The bin collects a robot vacuum's dust and lifts out by hand. Capacity: 0.25 L. Origin: robot's centre on the floor, x forward, y left, z up, in mm.

- Well in the robot: 72.9 × 139.4 at z 78.6, x −41.7 to 31.2. Below z 52.7 only x −41.3 to −8.5 continues, down to a floor at z 21.2.
- Air comes in from below: x 7 to 23, y ±28, through foam that should end 1.4 thick on the z 52.7 step.
- Air leaves to the rear: foam frame on the well's rear wall, face at x −40.5, y ±48, z 54 to 74.
- Filter cassette: 8 × 96 × 22, upright at the rear, lifted out upward.
- A station empties the bin through the floor: x −30.5 to −12.5, y 30 to 64, closed by a 1 mm rubber flap.
- A separate lid, top at z 80.7, snaps on and is released by finger and thumb from the two sides.
- The robot's cover, held by magnets, lies over the lid at z 80.8 and keeps the bin down on its foam.
- 11 kPa suction; 300,000 a year.

The bin is a stepped box that follows the well with a few tenths of play, moulded in ABS with 1.6 mm walls. The lower part adds about 0.12 L. With the lid on it holds about 0.29 L.

A ring round the emptying port stands on the robot's floor. It sets the step's underside at z 54.1, which leaves the foam its 1.4 mm, and gives the flap room under the bin's floor.

The flap has to drop through the robot's 18 × 34 mm opening, so it can overlap the bin's port by less than 2 mm at the front and sides, and at 11 kPa 1 mm of bare rubber bows by several millimetres and is drawn into the bin. The flap's designer is therefore asked to bond a 0.5 mm stainless steel plate of 13 × 32 mm under it, at x −26.5 to −13.5 and y 31 to 63, with its front corners rounded to a radius of 2 mm: square ones would clear the opening's 3 mm corners by less than 0.2 mm and could catch there. The port is 14 × 30 mm to suit: the plate overlaps it by 1 mm at the front and sides and clears the robot's opening by as much, which is more than the bin's play. Behind the plate 2 mm of rubber stays bare as a hinge, so the plate's rear edge spans the port unsupported. Steel bows there by less than 0.1 mm, polycarbonate of the same thickness by over a millimetre. Flap and plate take up 1.5 of the 2.2 mm under the bin's floor.

The inlet continues inside as a chimney 12 mm above the step's underside, so dust up to that height, about 0.2 L, doesn't fall back. Guides hold the filter behind an 88 × 13 mm window. The lower rear edge is bevelled, so that it pushes the foam frame aside on the way down.

A 12 × 8 mm window in each side takes the lid's catch, and the fingers press it in there. Slides form these windows and the filter's.

Suction bends the widest flat strip, 40 mm, to about 5 MPa.

The part in CadQuery (millimetres):

```python
"""Dust bin."""

import math
import cadquery as cq

DRAFT, WALL = 0.6, 2.2
FLOOR_Z = 19
FLOOR_TOP = FLOOR_Z + WALL
WELL, WELL_STEP_X, WELL_STEP_Z = (-41.5, 31, -69.5, 69.5), -8.5, 52.7  # bin well
THROAT = (7, 23, -28, 28)
DUST_PORT = (-30.5, -12.5, 30, 64)
BIN_Z, BIN_STEP, BIN_TOP, BIN_WALL = 23.4, WELL_STEP_Z + 1.4, 78, 1.6
FILTER_X, FILTER_Y, FILTER_T, FILTER_Z = -39.5, 48, 8, 56
BIN_CATCH = (-11, 1, 58, 66)
DUCT_TOP = 72


def prism(bounds, z0, z1, r=0, grow=0, draft=DRAFT):
    """A rectangle drawn at z0 and extruded to z1, narrowing by the draft."""
    x0, x1, y0, y1 = bounds
    sketch = cq.Sketch().rect(abs(x1 - x0) + 2 * grow, abs(y1 - y0) + 2 * grow)
    if r:
        sketch = sketch.vertices().fillet(r + grow).reset()
    return (
        cq.Workplane("XY", origin=((x0 + x1) / 2, (y0 + y1) / 2, z0))
        .placeSketch(sketch)
        .extrude(z1 - z0, taper=draft)
    )


def rib(bounds, top):
    """A rib of the given size at its top, widening down to the bin's floor."""
    z0, draft = BIN_Z + 1, 0.5
    return prism(bounds, z0, top, grow=(top - z0) * math.tan(math.radians(draft)), draft=draft)


step, inner = BIN_STEP, FILTER_X + FILTER_T
lower = (WELL[0] + 0.55, WELL_STEP_X - 0.3, WELL[2] + 0.55, WELL[3] - 0.55)

box = (
    prism(WELL, BIN_TOP, step, 5, -0.1)
    .union(prism(lower, step, BIN_Z, 4.5))
    .cut(prism(WELL, BIN_TOP, step + BIN_WALL, 5, -BIN_WALL - 0.1))
    .cut(prism(lower, step + BIN_WALL, BIN_Z + BIN_WALL, 4.5, -BIN_WALL))
)

# the inlet stands above the dust
box = box.union(prism(THROAT, step + BIN_WALL, step + 12, 5, 1.6))
box = box.cut(prism(THROAT, step, step + 12, 5))

rim = prism(DUST_PORT, BIN_Z, FLOOR_TOP, 3, 3.2, 0).cut(prism(DUST_PORT, BIN_Z, FLOOR_TOP, 3, 2, 0))
box = box.union(rim)
# the flap's steel plate overlaps this port by 1 and drops through the robot's opening
box = box.cut(prism(DUST_PORT, BIN_Z, BIN_Z + BIN_WALL, 3, -2, 0))

for s in (1, -1):  # guides and rests of the filter
    box = (
        box.union(
            rib((FILTER_X - 0.4, inner + 1.4, s * (FILTER_Y + 0.4), s * (FILTER_Y + 1.4)), BIN_TOP)
            .union(rib((inner + 0.4, inner + 1.4, s * (FILTER_Y - 2), s * (FILTER_Y + 1)), BIN_TOP))
        )
        .union(rib((FILTER_X - 0.4, inner - 2, s * (FILTER_Y - 6), s * (FILTER_Y - 5)), FILTER_Z))
    )

window = (
    cq.Workplane("YZ", origin=(WELL[0] - 1, 0, (FILTER_Z + DUCT_TOP) / 2))
    .rect(2 * (FILTER_Y - 4), DUCT_TOP - FILTER_Z - 3)
    .extrude(FILTER_X - WELL[0] + 1)
    .edges("|X")
    .fillet(2)
)
box = box.cut(window)

# for the lid's catches
x0, x1, z0, z1 = BIN_CATCH
catches = (
    cq.Workplane("XZ")
    .center((x0 + x1) / 2, (z0 + z1) / 2)
    .rect(x1 - x0, z1 - z0)
    .extrude(WELL[3] + 1, both=True)
)
box = box.cut(catches)

# lead-in for the duct's gasket
lead_in = (
    cq.Workplane("XZ")
    .polyline([(WELL[0], BIN_Z + 5), (WELL[0], BIN_Z - 1), (WELL[0] + 2.2, BIN_Z - 1)])
    .close()
    .extrude(WELL[3], both=True)
)
box = box.cut(lead_in)

result = box
```
